This fixed part of a drone's outrunner motor carries the stator and two 688 bearings (8 x 16 x 5 mm) and passes 50 N of upward thrust and 1.4 N m into the pod below. From the pod's top face as zero, the stator, with a 22 mm bore and 10 mm high, begins at 9 mm; the bearings fill 0 to 5 and 17 to 22 mm and need a light spring preload from a washer 1 mm high when fitted; and the rotating bell, 65 mm inside, begins at 5 mm. The pod offers a 20 mm centring bore 3 mm deep, four 3.4 mm screw holes on a 15 mm radius and three 13 mm air holes on a 25 mm radius, whose air must reach the windings; the stator's three 2 mm phase wires come up side by side through one of these, midway between two screws. 600 are needed a year.

Bearings, stator and pod must share one axis, so the part is turned from aluminium bar and only vents and threads are milled.

- **Bearings:** the lower seat is a press fit and ends at a shoulder above the bearing, which takes the thrust. The upper seat is a sliding fit with room for the preload washer below the bearing.
- **Post:** just under 22 mm across, so the stator can be bonded on. It leaves 3 mm of wall round the upper bearing.
- **Foot:** a 19.9 mm spigot centres the motor. The 38 mm flange is 5 mm thick and holds four M3 threads, each with 1.4 / (4 x 0.015) = 23 N from the torque.
- **Dish:** it thins from 2 to 1 mm and is 63 mm across, 1 mm clear of the bell's bore. It stands 3 mm or more above the pod, so air spreads beneath it and enters through 14 slots. One slot, 4 mm wide and 10 mm long, lies over the wires' air hole and lets the three of them through in a row.

The model, in build123d:

```python
"""Motor base. Heights count from 9 mm below the pod's top face."""

import math
from build123d import *

LEAD = 0.5
POD_TOP = 9
POD_DECK = 3
MOTOR_SCREW_R, MOTOR_PILOT_D, MOTOR_FLANGE_D, MOTOR_FLANGE_Z, MOTOR_POST_D = 15, 20, 38, 14, 22
DISH_D, DISH_SLOTS, DISH_SLOT = 63, 14, (22, 28, 4)
BEARING_D = 16
BEARING_W = 5
BEARING_Z = (9, 26)
PRELOAD_H = 1
STATOR_Z = 18
ADD = Mode.ADD
CUT = Mode.SUBTRACT
STANDING = (Align.CENTER, Align.CENTER, Align.MIN)


def polar(r, angle):
    return r * math.cos(math.radians(angle)), r * math.sin(math.radians(angle))


def outline(points, plane=Plane.XY):
    """A polygon; a third number rounds that corner."""
    if sum(a[0] * b[1] - a[1] * b[0] for a, b in zip(points, [*points[1:], points[0]])) < 0:
        points = points[::-1]
    with BuildSketch(plane) as drawn:
        Polygon(*(p[:2] for p in points), align=None)
        for r in sorted({p[2] for p in points if len(p) > 2}):
            vertices = drawn.vertices()
            fillet([vertices.sort_by_distance((p[0], p[1], 0))[0] for p in points if p[2:] == (r,)], r)
    return drawn.sketch


def holes(points, d, z=0, depth=20):
    with Locations(*((x, y, z) for x, y in points)):
        Cylinder(d / 2, depth, align=STANDING, mode=CUT)


def turned(profile, mode=ADD):
    revolve(outline(profile, Plane.XZ), Axis.Z, mode=mode)


MOTOR_SCREWS = [polar(MOTOR_SCREW_R, 45 + 90 * k) for k in range(4)]
POST_TOP = BEARING_Z[1] + BEARING_W
BASE_FOOT = POD_TOP - POD_DECK + 0.5
MOTOR_BASE_OUTSIDE = [(MOTOR_PILOT_D / 2 - 0.55, BASE_FOOT), (MOTOR_PILOT_D / 2 - 0.05, BASE_FOOT + LEAD), (MOTOR_PILOT_D / 2 - 0.05, POD_TOP), (MOTOR_FLANGE_D / 2, POD_TOP),
                      (MOTOR_FLANGE_D / 2, MOTOR_FLANGE_Z - 2), (DISH_D / 2, MOTOR_FLANGE_Z - 1), (DISH_D / 2, MOTOR_FLANGE_Z),
                      (12.5, MOTOR_FLANGE_Z), (12.5, STATOR_Z), (MOTOR_POST_D / 2 - 0.02, STATOR_Z), (MOTOR_POST_D / 2 - 0.02, POST_TOP - LEAD), (MOTOR_POST_D / 2 - 0.52, POST_TOP)]
SEAT_R, FLOAT_R, PRELOAD_Z = (BEARING_D - 0.01) / 2, (BEARING_D + 0.01) / 2, BEARING_Z[1] - PRELOAD_H
MOTOR_BASE_INSIDE = [(SEAT_R + LEAD, BASE_FOOT), (SEAT_R, BASE_FOOT + LEAD), (SEAT_R, BEARING_Z[0] + BEARING_W), (7, BEARING_Z[0] + BEARING_W), (7, PRELOAD_Z),
                     (FLOAT_R, PRELOAD_Z), (FLOAT_R, POST_TOP - LEAD), (FLOAT_R + LEAD, POST_TOP)]

with BuildPart() as part:
    turned(MOTOR_BASE_OUTSIDE + MOTOR_BASE_INSIDE[::-1])
    holes(MOTOR_SCREWS, 3, POD_TOP, MOTOR_FLANGE_Z - POD_TOP)
    start, end, width = DISH_SLOT
    with BuildSketch(Plane.XY.offset(POD_TOP)):  # vents in the dish
        with PolarLocations((start + end) / 2, DISH_SLOTS):
            SlotCenterToCenter(end - start, width)
    extrude(amount=MOTOR_FLANGE_Z - POD_TOP, mode=CUT)

result = part.part
```
